A cylinder's piston rod pulls a load plate through a floating stud, and this flange holds the stud to the plate. Datum: the plate's rear face, on its centre, measured backward.

- Plate: recess 38 mm, 3 mm deep; six M6 screws on a 48 mm circle, the first at the top, reaching 15 mm back; a 4 mm pin at 24 mm to the side, standing out 5 mm.
- Stud, put in from the plate's side: its 18 mm waist lies in the flange, and a 21.7 mm neck starts 16 mm back. The neck must pass through at assembly and later move across behind the flange.
- Bronze washer: 30.5 mm outside, flat back 9 mm behind the datum. It slides on the flange and passes on 7 kN of pull.
- Stud and washer float 2.5 mm to every side, in grease.
- 1,200 a year.

Everything here but the screw and pin holes is round, so the flange is turned from C45 bar, then drilled and tapped.

The bore is 23 mm: the waist with 2.5 mm on every side, and enough for the neck to pass. The pocket is 36 mm, where the washer needs 35.5. Even against the pocket's wall, the washer still covers the bore and keeps the grease in.

At 15 mm thick, the flange ends 1 mm before the neck, and the M6 screws finish flush. The pocket's floor is then 6 mm. Taken as a ledge with 7 kN acting 4.6 mm from its root, it bends at about 50 MPa.

The 60 mm outside leaves 3 mm beyond the M6 threads. The pilot is 37.95 mm and centres the part; the pin only sets its angle, in a loose 4.2 mm hole. The pocket's floor stays unplated at Ra 0.8 for the washer to slide on.

The part in build123d (millimetres):

```python
"""Coupling flange. z = 0 is the face toward the cylinder; the face at z = FLANGE_T lies on the load plate."""

from math import cos, radians, sin, tan
from build123d import *

LEAD_IN = 0.3  # chamfer at the mouth of every seat
DRILL_ANGLE = 118
SINK_ANGLE = 90
PILOT_D = 38  # centres the coupling flange
SPIGOT_PLAY = 0.05  # off every spigot that slips into a seat
FLANGE_D = 60
FLANGE_T = 15
FLANGE_CHAMFER = 1.5
FLANGE_BORE = 23
FLANGE_BORE_CHAMFER = 0.7
FLANGE_PCD = 48
FLANGE_SCREWS = 6
FLANGE_THREAD = 6
PILOT_L = 2.5
POCKET_D = 36  # the thrust washer slides on its floor, which is left bare at Ra 0.8
POCKET_DEPTH = 9  # from the face that lies on the load plate
PIN_HOLE = 4.2  # in the flange
PIN_HOLE_DEPTH = 6.5
FLANGE_ANGLES = [radians(90 + k * 360 / FLANGE_SCREWS) for k in range(FLANGE_SCREWS)]
PIN_X = FLANGE_PCD / 2
FLANGE_HOLES = [(FLANGE_PCD / 2 * cos(a), FLANGE_PCD / 2 * sin(a)) for a in FLANGE_ANGLES]


def point_length(d):
    """Length of a twist drill's point."""
    return d / 2 / tan(radians(DRILL_ANGLE / 2))


def blind_hole(d, depth, drill=None, drill_depth=None):
    """The room of a hole with its chamfer and drill point, from z = 0 downward. A tapped or reamed one ends in its smaller, deeper drilling."""
    if drill:
        bottom = [(0, -drill_depth - point_length(drill)), (drill / 2, -drill_depth), (drill / 2, -depth)]
    else:
        bottom = [(0, -depth - point_length(d))]
    with BuildPart() as hole:
        with BuildSketch(Plane.XZ):
            Polygon((0, 0), *bottom, (d / 2, -depth), (d / 2, -LEAD_IN), (d / 2 + LEAD_IN, 0), align=None)
        revolve(axis=Axis.Z)
    return hole.part


r, pilot, pocket, bore = FLANGE_D / 2, (PILOT_D - SPIGOT_PLAY) / 2, POCKET_D / 2, FLANGE_BORE / 2
top, floor = FLANGE_T + PILOT_L, FLANGE_T - POCKET_DEPTH
pin_hole = blind_hole(PIN_HOLE, PIN_HOLE_DEPTH)
with BuildPart() as flange:
    with BuildSketch(Plane.XZ):
        Polygon(
            (bore + FLANGE_BORE_CHAMFER, 0), (r - FLANGE_CHAMFER, 0), (r, FLANGE_CHAMFER), (r, FLANGE_T - LEAD_IN),
            (r - LEAD_IN, FLANGE_T), (pilot, FLANGE_T), (pilot, top - LEAD_IN), (pilot - LEAD_IN, top),
            (pocket + LEAD_IN, top), (pocket, top - LEAD_IN), (pocket, floor), (bore + LEAD_IN, floor),
            (bore, floor - LEAD_IN), (bore, FLANGE_BORE_CHAMFER), align=None,
        )
    revolve(axis=Axis.Z)
    with Locations(Rot(180, 0, 0), Pos(0, 0, FLANGE_T)), Locations(*FLANGE_HOLES):
        CounterSinkHole(FLANGE_THREAD / 2, FLANGE_THREAD / 2 + LEAD_IN, FLANGE_T, SINK_ANGLE)
    with Locations((PIN_X, 0, FLANGE_T)):
        add(pin_hole, mode=Mode.SUBTRACT)

result = flange.part
```
